- Task: carry the cross pin of a mop spindle on two opposite helical tracks, so that the spindle rises by 11.5 mm when the drive reverses, and stop the pin at both ends.
- Heights are above the floor, on the spindle's axis. The part sits in the bore of a gear sleeve, 14.6 mm across, open at z 39.5 and closed at z 58.5, and turns with it.
- Pin: steel, 2 mm, 14 long. Its axis goes from z 44 to z 55.5 at 30.5 mm per turn, anticlockwise seen from above.
- The sleeve has wedges above the tracks, 1.65 mm over the pin's axis.
- Spindle neck: 7.6 mm.
- Mopping drives the pin at the lower stop with up to 0.25 N m. At the upper stop only a shaft seal drags.
- Greased, near water; 300,000 a year.

Tracks that lie under the sleeve's wedges couldn't be pulled from the sleeve's own mould, so they are a separate ring. It is moulded in acetal, on which a steel pin slides easily, and welded into the sleeve.

The ring is 14.6 mm outside with a bore of about 8.1, which clears the neck. Each track lies 1.65 mm below the pin's axis, measured upright, since the steep helix leaves little more than the pin's radius square to it.

A track covers 136° of lift and 14° more at each end for the pin's own width. That leaves two posts of 16° as stops. Their faces are radial, so the pin meets them at the bore's edge, 4.1 mm from the axis. The lower stop takes 250 / (2 × 4.1) = 30.5 N a side there. At some 60 MPa the edge yields until 0.5 mm² bears, a dent of about 0.2 mm. Behind this stop stands the high end of the other track, so it is backed by solid plastic. The upper stop is a free post, but sees only the seal's drag. The lower stops have 0.7° of draft. The upper ones are upright, but only 3.4 mm high, and acetal lets go of so short a face.

The part in CadQuery (millimetres):

```python
"""Left lift ramp."""

import math
import cadquery as cq

PIN = 2
MOP_Z = 58
MOP_DEPTH = 12.4
LIFT = 11.5
LIFT_LEAD = 30.5
LIFT_PIN_Z = 44
SPINDLE_NECK = 7.6
RAMP_D = 14.6
SLEEVE_Z = 39.5


def lean(height, draft):
    return height * math.tan(math.radians(draft))


MOP_TOP = MOP_Z + MOP_DEPTH
LIFT_TURN = 360 * LIFT / LIFT_LEAD
RAMP_BORE = SPINDLE_NECK + 0.5
RAMP_END, RAMP_GAP, RAMP_TOP = math.degrees(math.asin(PIN / RAMP_BORE)), 1.65, MOP_Z + 0.5
AXIS = (0, 0, 0), (0, 0, 1)


def above_ramp(offset):
    """Two helical wedges: all that lies above the path of the spindle's pin, raised by offset."""
    start, end = -RAMP_END, LIFT_TURN + RAMP_END
    angles = [start + (end - start) * k / 8 for k in range(9)]
    x0, x1 = 2.5, RAMP_D / 2 + 1
    sections = []
    for angle in angles:
        z0 = LIFT_PIN_Z + offset + LIFT_LEAD * angle / 360
        section = cq.Workplane("XZ").moveTo((x0 + x1) / 2, (z0 + MOP_TOP) / 2).rect(x1 - x0, MOP_TOP - z0)
        sections.append(section.rotate(*AXIS, angle).val())
    wedge = cq.Workplane(obj=cq.Solid.makeLoft(sections))
    return [wedge, wedge.rotate(*AXIS, 180)]


def make_left_lift_ramp():
    sleeve = cq.Workplane("XY", origin=(0, 0, SLEEVE_Z))
    height = RAMP_TOP - SLEEVE_Z
    ramp = sleeve.circle((RAMP_D + 0.04) / 2).extrude(height, taper=0.5)
    ramp = ramp.cut(sleeve.circle((RAMP_BORE + 0.2) / 2).extrude(height, taper=0.5, combine=False))
    for wedge in above_ramp(-RAMP_GAP):
        ramp = ramp.cut(wedge)

    foot = LIFT_PIN_Z - RAMP_GAP - LIFT_LEAD * RAMP_END / 360 + 0.6
    relief = (
        cq.Workplane("YZ", origin=(3, 0, 0))
        .polyline([(0, foot), (-lean(RAMP_TOP - foot, 0.7), RAMP_TOP), (0.2, RAMP_TOP), (0.2, foot)])
        .close()
        .extrude(RAMP_D - 3)
    )  # draft on the two lower stops
    for turn in (0, 180):
        ramp = ramp.cut(relief.rotate(*AXIS, turn - RAMP_END))
    return ramp


result = make_left_lift_ramp()
```
